At the front of a 45 mm square air cylinder, a cover must clamp the rod's guide sleeve and hold the scraper that keeps weld spatter out. From the cylinder's front face, on the rod axis: the sleeve's 31.5 mm collar stands 0.04 mm proud, and its bushed 23 mm nose reaches 7.8 mm forward. The scraper is 29.1 mm across, 3.2 mm thick, with a lip 4 mm deep in all, and starts at 8 mm. The 16 mm rod ends in a 25 mm head that stops 14 mm ahead of the face. The cylinder offers M5 threads on a 35 mm square and two 5 mm dowels, 10 mm proud, 18 mm to each side and 8 mm above the axis. The stroke's blows do not reach this part. The cylinder works inside a welding cell's guard. Yearly need: 1,000.

The scraper's lip ends 12 mm ahead of the cylinder, so the cap is 12 mm thick and still leaves 2 mm to the rod's head. As the rod retracts, that gap could pinch a finger, and only the cell's guard keeps hands out of it. The cap is milled from 6061-T6, with outline, pockets, bores and dowel holes in one set-up, so that they stay in line.

A 29 mm recess, 4 mm deep, grips the scraper by 0.1 mm and hides its lip. Behind it a 23.5 mm hole clears the sleeve's nose by 0.25 mm all round. The face around that hole bears on the collar, and because the collar stands proud, the four screws clamp the sleeve before the cap meets the cylinder.

Corner pockets 6 mm deep sink the M5 heads below the front and leave 6 mm of metal under them. The dowel holes are 5.02 mm, a slip fit, so the cap comes off the dowels by hand. It stays on the rod, whose 25 mm head does not pass the 23.5 mm hole: it goes on and off over the rod's rear end, with the rod out of the cylinder. Corners are cut by 3 mm.

The model, in CadQuery:

```python
"""Front cap."""

import math
import cadquery as cq

SIDE = 45
HALF = SIDE / 2
CAP_L = 12
EDGE = 0.5  # broken edges and lead-ins
SMALL_EDGE = 0.3
PIN_FIT = 0.02  # pin holes are reamed so much under for a press, and over for a slip fit
CLEAR = {2: 2.4, 3: 3.4, 4: 4.5, 5: 5.5}
CAP_CORNER, CAP_POCKET_DEPTH, CAP_POCKET_R = 3, 6, 5
CAP_SCREW_D = 5
CAP_SCREW_SQUARE = 35
CAP_SCREWS = [(a * CAP_SCREW_SQUARE / 2, b * CAP_SCREW_SQUARE / 2) for a, b in ((1, 1), (-1, 1), (-1, -1), (1, -1))]
CAP_DOWEL_D = 5
CAP_DOWELS = [(18, 8), (-18, 8)]
SCRAPER_D, SCRAPER_RECESS, SCRAPER_EDGE = 29, 4, 1.2
FLANGE_ROOM = 0.5  # round the sleeve's nose, on the diameter
SCRAPER_X = CAP_L - SCRAPER_RECESS
BUSH_FLANGE_D = 23


def back_at(body, points):
    """Places (y, z) on the face at x = 0 that looks back."""
    return body.copyWorkplane(cq.Workplane("ZY")).pushPoints([(z, y) for y, z in points])


def revolved(points):
    """The solid turned about x, from its half section's corners (x, diameter)."""
    return cq.Workplane("XY").polyline([(x, d / 2) for x, d in points]).close().revolve(360, (0, 0, 0), (1, 0, 0))


def cut_square(top, bottom):
    """The 45 section's corners (y, z), anticlockwise, with the upper and lower edges chamfered."""
    return [(HALF, bottom - HALF), (HALF, HALF - top), (HALF - top, HALF), (top - HALF, HALF),
            (-HALF, HALF - top), (-HALF, bottom - HALF), (bottom - HALF, -HALF), (HALF - bottom, -HALF)]


CAP_HOLE_D = BUSH_FLANGE_D + FLANGE_ROOM
CAP_BORE = [(CAP_L, SCRAPER_D + 2 * SCRAPER_EDGE), (CAP_L - SCRAPER_EDGE, SCRAPER_D), (SCRAPER_X, SCRAPER_D),
            (SCRAPER_X, CAP_HOLE_D), (EDGE, CAP_HOLE_D), (0, CAP_HOLE_D + 2 * EDGE)]

cap = cq.Workplane("YZ").polyline(cut_square(CAP_CORNER, CAP_CORNER)).close().extrude(CAP_L)

# Corner pockets for the screw heads
pockets = (
    cq.Workplane("YZ")
    .workplane(offset=CAP_L - CAP_POCKET_DEPTH)
    .pushPoints([(y + math.copysign(CAP_POCKET_R, y), z + math.copysign(CAP_POCKET_R, z)) for y, z in CAP_SCREWS])
    .rect(4 * CAP_POCKET_R, 4 * CAP_POCKET_R)
    .extrude(CAP_POCKET_DEPTH)
    .edges("|X")
    .fillet(CAP_POCKET_R)
)
cap = cap.cut(pockets)
cap = cap.faces("<X or >X").edges().chamfer(SMALL_EDGE)
cap = cap.cut(revolved([(CAP_L, 0), *CAP_BORE, (0, 0)]))
cap = back_at(cap, CAP_SCREWS).hole(CLEAR[CAP_SCREW_D])
cap = back_at(cap, CAP_DOWELS).cskHole(CAP_DOWEL_D + PIN_FIT, CAP_DOWEL_D + 2 * SMALL_EDGE, 90)

result = cap
```
